Inside a wafer saw's control head, a box keeps leaking water from hose joints away from the electrics, and this part closes its left end watertight. The box is one strip of 1.5 mm stainless 304, bent to 3 mm outer radii. Measured back from the front panel's inner face and up from the floor, its outer faces are a front lip at 12.5 mm, 25 mm high; a tray bottom at height 0; a back at 72.5 mm; and a roof at height 172 mm, which starts 1.5 mm behind the panel. The panel's lower flange reaches back 10.5 mm, between heights 2 and 3.5 mm. A frame post begins at 73.5 mm, and 8 mm is free to the left of the box. Deionised water can rise to a height of 18 mm, without other load. We need 150 a year.

The part has to seal the end of a bent strip and cover the open space between its lip and the front panel. I make it a flat plate of 2 mm stainless 304, laser cut, tumbled and seal-welded to the box. The same steel suits both the weld and deionised water, and passivation follows welding.

The outline follows the strip's outer faces, so the whole joint can be welded from outside. That makes the plate 71 mm deep and 172 mm high, and leaves 1 mm to the frame post. Its upper rear corner has the strip's 3 mm radius; the lower ones stay square.

The front edge stops level with the roof, 1.5 mm from the panel. A notch 11 mm deep and 10 mm high at the bottom lets the panel's flange pass, with 2 mm behind it and 6.5 mm above. At 2 mm thick, the plate uses a quarter of the room beside the box.

The part in FreeCAD (millimetres):

```python
"""Meter box left side, in the whole saw's coordinates: y runs rearward, with the front panel's inner face at 341.5,
z runs up, with the floor under the box at 1140, and the box's left end is at x = -230."""

import FreeCAD as App
import Part
from FreeCAD import Vector

REAR_Y = 925
SHEET = 1.5
PLATE_T = 2
PANEL_DEPTH = 12
HEAD_Y = 340
FRAME_Y = (HEAD_Y + PANEL_DEPTH, REAR_Y - PANEL_DEPTH)
LOFT_Z = 1140  # floor of the electrics behind the head
METER_BOX_X, METER_BOX_Y, METER_BOX_TOP, METER_BOX_LIP = (-230, -160), (HEAD_Y + 2 * SHEET, 414), 1312, (FRAME_Y[0] + 2, LOFT_Z + 25)


def meter_box_side(left, sole):
    (front, back), step = METER_BOX_Y, LOFT_Z + 10
    corners = [(METER_BOX_LIP[0], sole), (back, sole), (back, METER_BOX_TOP), (front, METER_BOX_TOP), (front, step), (METER_BOX_LIP[0], step)]
    points = [Vector(left, y, z) for y, z in corners]
    side = Part.Face(Part.makePolygon(points + points[:1])).extrude(Vector(PLATE_T, 0, 0))
    top_rear = Vector(left + PLATE_T / 2, back, METER_BOX_TOP)
    return side.makeFillet(3, [e for e in side.Edges if e.CenterOfMass.distanceToPoint(top_rear) < 0.01])


result = meter_box_side(METER_BOX_X[0] - PLATE_T, LOFT_Z)
Part.show(result)
```
